A robot's sprayer holds an inverted 65 mm paint can in a tipping cradle. This part is its backbone: it sets the height and carries the cradle and the can's stop.

Datum: the can's axis at the cradle's foot.
- Carrier: four M5 threads, 52 mm to each side, 214 and 284 mm up, in a plane 7 mm behind the axis. This part moves on them, 50 mm down and 10 mm up. Room inside: 39 mm to each side, 49 mm in front.
- Can stop: three M4 bolts, one ahead and two at 45°, set anywhere from 215 to 358 mm up.
- Cradle: 70 mm wide, on 5 mm pivots 3 mm ahead and 34 mm up. It tips back 17° and needs end stops; 5 mm screws stand 24 mm under the pivots. Its front housing rises to 159 mm as it tips.
- Cradle's lock: a bracket welded flat to this part's back, 47 to 59 mm to the right, 133 to 177 mm up. Its pin holds the cradle at either end of the swing.
- Loads: 55 N up at the stop; 110 N down at the pivots, bumps included.
- Paint and solvent; 300 a year.

A folded channel of 1.5 mm stainless 304 wraps the can on three sides. Paint and solvent don't harm it, and laser and brake need no tooling.

The sides stand 36.5 mm from the axis, 1.5 mm clear of the cradle. Two 45° faces lead to the front, so the can stop has three flat faces to clamp on. Flanges at the back carry four slots, 65.2 mm long, for the height; 10 mm lips stiffen them.

Below 161 mm the front is cut away, because the cradle's housing swings up to 159 mm there. Two legs remain. Even one alone, with about 30 mm² beside the pivot hole, would see 110 / 30 = 4 MPa, so stiffness sets the gauge.

Under each pivot a curved slot, 5.6 mm wide at 24 mm radius, guides the cradle's screw, and its ends stop the swing. The three front slots are 147.2 mm long, with cut marks beside the two slanted ones for common can lengths. Eight bends are folded from the lips inward.

CAD program (build123d, mm):

```python
"""Channel."""

from math import degrees, radians, tan
from build123d import *

TOOL_RANGE = (-50, 10)
SHEET_T = 1.5
CAN_LENGTHS = (157, 300)
CAN_PLAY = 3  # under the can's stop, set with its bolts' 3 mm key laid on the can; the can's rim rises 2.6 at most as the cradle swings
TOOL_BOLT_Y, TOOL_BOLT_Z = 52, (214, 284)
CHANNEL_H, CHANNEL_Y, CHANNEL_FRONT, CHANNEL_KNEE, FLANGE_X, FLANGE_Y = 363, 36.5, 40, 19, -7, 66
LIP_X, LIP_Z, LEG_X, LEG_Y, WINDOW_Z = 3, 143, 17, 47, 161
SIGHT_W, SIGHT_H, SIGHT_OFF, SIGHT_CANS = 3.5, 13, 9, (157, 197, 240, 298)
TOP_BOLT_Z = 12
CRADLE_TILT = 17
PIVOT_X, PIVOT_Z, PIVOT_D, STOP_Z, STOP_SLOT, STOP_BEYOND = 3, 34, 5, 10, 5.6, 0.1
SEAT_H = 43


def polygon(points, plane=Plane.XY):
    with BuildSketch(plane) as sketch:
        with BuildLine():
            Polyline(*points, close=True)
        make_face()
    return sketch.sketch


def folded(points, thickness, plane=Plane.XY):
    """The section of a sheet folded along this middle line, with an inside radius of one thickness."""
    with BuildSketch(plane) as sketch:
        with BuildLine():
            FilletPolyline(*points, radius=1.5 * thickness)
        trace(line_width=thickness)
    return sketch.sketch


def both_sides(points):
    return [*points, *[(x, -y) for x, y in reversed(points)]]


FACET_MIDDLE = ((CHANNEL_KNEE + CHANNEL_FRONT) / 2, CHANNEL_Y - (CHANNEL_FRONT - CHANNEL_KNEE) / 2)
SLOT_FACES = [Plane((CHANNEL_FRONT, 0, 0), x_dir=(0, 1, 0), z_dir=(1, 0, 0)),  # the channel's three front faces: inside, z outward, y up
              *[Plane((FACET_MIDDLE[0], side * FACET_MIDDLE[1], 0), x_dir=(-side, 1, 0), z_dir=(1, side, 0)) for side in (1, -1)]]
TOOL_BOLTS = [(y, z) for z in TOOL_BOLT_Z for y in (TOOL_BOLT_Y, -TOOL_BOLT_Y)]

t, h = SHEET_T, SHEET_T / 2
skew = h * tan(radians(22.5))
section = both_sides([(LIP_X, FLANGE_Y - h), (FLANGE_X - h, FLANGE_Y - h), (FLANGE_X - h, CHANNEL_Y + h), (CHANNEL_KNEE + skew, CHANNEL_Y + h), (CHANNEL_FRONT + h, CHANNEL_Y - CHANNEL_FRONT + CHANNEL_KNEE + skew)])
low, high = (SEAT_H + can + CAN_PLAY + TOP_BOLT_Z for can in CAN_LENGTHS)
with BuildPart() as channel:
    extrude(folded(section, t), CHANNEL_H, dir=(0, 0, 1))
    with Locations((LEG_X, 0, 0)):
        Box(CHANNEL_FRONT, 2 * FLANGE_Y, WINDOW_Z, align=(Align.MIN, Align.CENTER, Align.MIN), mode=Mode.SUBTRACT)
    for side in (1, -1):
        taper = [(LEG_Y, 0), (FLANGE_Y - 2 * t - 2, LIP_Z), (FLANGE_Y + 1, LIP_Z), (FLANGE_Y + 1, 0)]
        extrude(polygon([(side * y, z) for y, z in taper], Plane.YZ), CHANNEL_KNEE, both=True, mode=Mode.SUBTRACT)
    with BuildSketch(Plane.YZ.offset(FLANGE_X)):
        with Locations(*[(y, z - sum(TOOL_RANGE) / 2) for y, z in TOOL_BOLTS]):
            SlotOverall(TOOL_RANGE[1] - TOOL_RANGE[0] + 5.2, 5.8, rotation=90)
    extrude(amount=-t, mode=Mode.SUBTRACT)
    with BuildSketch(*SLOT_FACES):
        with Locations((0, (low + high) / 2)):
            SlotOverall(high - low + 4.2, 4.6, rotation=90)
    extrude(amount=t, mode=Mode.SUBTRACT)
    with BuildSketch(*SLOT_FACES[1:]):  # marks for the usual can lengths
        with Locations(*[(u, SEAT_H + can + CAN_PLAY + 5) for can in SIGHT_CANS for u in (-SIGHT_OFF, SIGHT_OFF)]):
            SlotOverall(SIGHT_H, SIGHT_W, rotation=90)
    extrude(amount=t, mode=Mode.SUBTRACT)
    with BuildSketch(Plane.XZ):
        with Locations((PIVOT_X, PIVOT_Z)):
            Circle(PIVOT_D / 2 + 0.15)
        with BuildLine(mode=Mode.PRIVATE) as swing:
            short = degrees((STOP_SLOT - PIVOT_D) / 2 / (PIVOT_Z - STOP_Z)) - STOP_BEYOND
            CenterArc((PIVOT_X, PIVOT_Z), PIVOT_Z - STOP_Z, short - 90, CRADLE_TILT - 2 * short)
        SlotArc(swing.wire(), STOP_SLOT)  # its ends stop the cradle where the lock's pin drops in
    extrude(amount=CHANNEL_Y + t, both=True, mode=Mode.SUBTRACT)

result = channel.part
```
